Inside the front drum of a two-spring motor, a hub has to take torque from the rear drum and wind the front spring from its inner end.

Datum: the inside of the front drum's bottom, at 0 mm along the axis. The hub turns on a 15.96 mm sleeve whose shoulder is at 43.76. The front drum's lid, bored 25, turns on the hub from 39.6 to 40.8. The rear drum's bottom lies from 41.61 to 42.82; its 25.1 hole is crossed by four radial arms 7.74 wide, at right angles, ending at a 16.5 bore. The spring is 38.1 × 0.7 mm strip, centred at 20.3. It hooks on an M4 shoulder screw, 3.8 mm long under the shoulder with a 1 mm unthreaded neck, set 40° from an arm.

Torque is 4.35 N m, or 19 N m under abuse. Graphite grease. Make 20,000 a year.

The lid's bore sets the outside at 24.96 mm, and I keep that diameter over the whole length. For the spring it makes an arbor of 36 strip thicknesses, gentle enough for the first coil.

Two crossed slots, 7.94 mm wide and 2.1 mm deep, leave four dogs at the rear end. They straddle the drum's arms with 0.2 mm of play. Each dog carries 4,350 / (4 × 9.6) = 113 N at full wind, about 21 MPa on the 1.21 mm sheet. Under abuse it is about 90 MPa, so the thin drum bottom still copes.

The hub is 43.66 mm long and leaves 0.05 mm at each end. The M4 hole goes right through the 4.5 mm wall, and the screw stops short of the sleeve. The hole's first 1 mm is opened to 4 mm and left without thread, so that the screw's neck goes in and its shoulder seats.

Free-cutting steel 11SMnPb30 does the job: the piece is turned from bar, milled across twice and drilled. The 16 mm bore and the outside are finished last, since both are bearings.

The model, in FreeCAD:

```python
"""Hub, along z toward the rear drum. The inside of the front drum's bottom, the brief's datum, is at z = 2.92."""

import FreeCAD as App
import Part
from FreeCAD import Vector
from math import cos, radians, sin

WHEEL_T = 3.42
PLAY = 0.04
STRIP_W = 38.1
SIDE_PLAY = 1.5
CUP_T = 1.21
DRUM_GAP = 0.8
CHAMBER = STRIP_W + SIDE_PLAY
FLOORS = [WHEEL_T / 2 + CUP_T + k * (CHAMBER + 2 * CUP_T + DRUM_GAP) for k in (0, 1)]  # the insides of the cups' bottoms
ARBOR_D = 25
JOURNAL_D = 16
DOG_GAP = 7.94
DOG_L = 2.1
HUB_Y = (FLOORS[0] + 0.05, FLOORS[1] - CUP_T, FLOORS[1] - CUP_T + DOG_L)  # the hub's front end, the bottom of its slots, its rear end
SPRING_Y, SPRING_A = [y + CHAMBER - 0.25 - STRIP_W / 2 for y in FLOORS], (180, 0)
HOOK_THREAD = (4, 0.7)
HOOK_A = 40


def polar(r, a):
    return r * cos(radians(a)), r * sin(radians(a))


def running(d):
    """The radius of a shaft that runs in a hole of d."""
    return (d - PLAY) / 2


HOOK_DRILL = 6
HOOKS = [(Vector(*polar(running(ARBOR_D), a + HOOK_A), y), Vector(*polar(-1, a + HOOK_A), 0)) for y, a in zip(SPRING_Y, SPRING_A)]

hub_l = HUB_Y[2] - HUB_Y[0]
hub = Part.makeCylinder(running(ARBOR_D), hub_l, Vector(0, 0, HUB_Y[0]))
hub = hub.makeChamfer(0.3, [e for e in hub.Edges if e.BoundBox.ZMin > HUB_Y[1]])
hub = hub.cut(Part.makeCylinder(JOURNAL_D / 2, hub_l + 2, Vector(0, 0, HUB_Y[0] - 1)))

hub = hub.cut(Part.makeBox(2 * ARBOR_D, DOG_GAP, 2 * DOG_L, Vector(-ARBOR_D, -DOG_GAP / 2, HUB_Y[1])))
hub = hub.cut(Part.makeBox(DOG_GAP, 2 * ARBOR_D, 2 * DOG_L, Vector(-DOG_GAP / 2, -ARBOR_D, HUB_Y[1])))

at, along = HOOKS[0]
hook_hole = Part.makeCylinder(HOOK_THREAD[0] / 2, HOOK_DRILL, at, along)

result = hub.cut(hook_hole).removeSplitter()
Part.show(result)
```
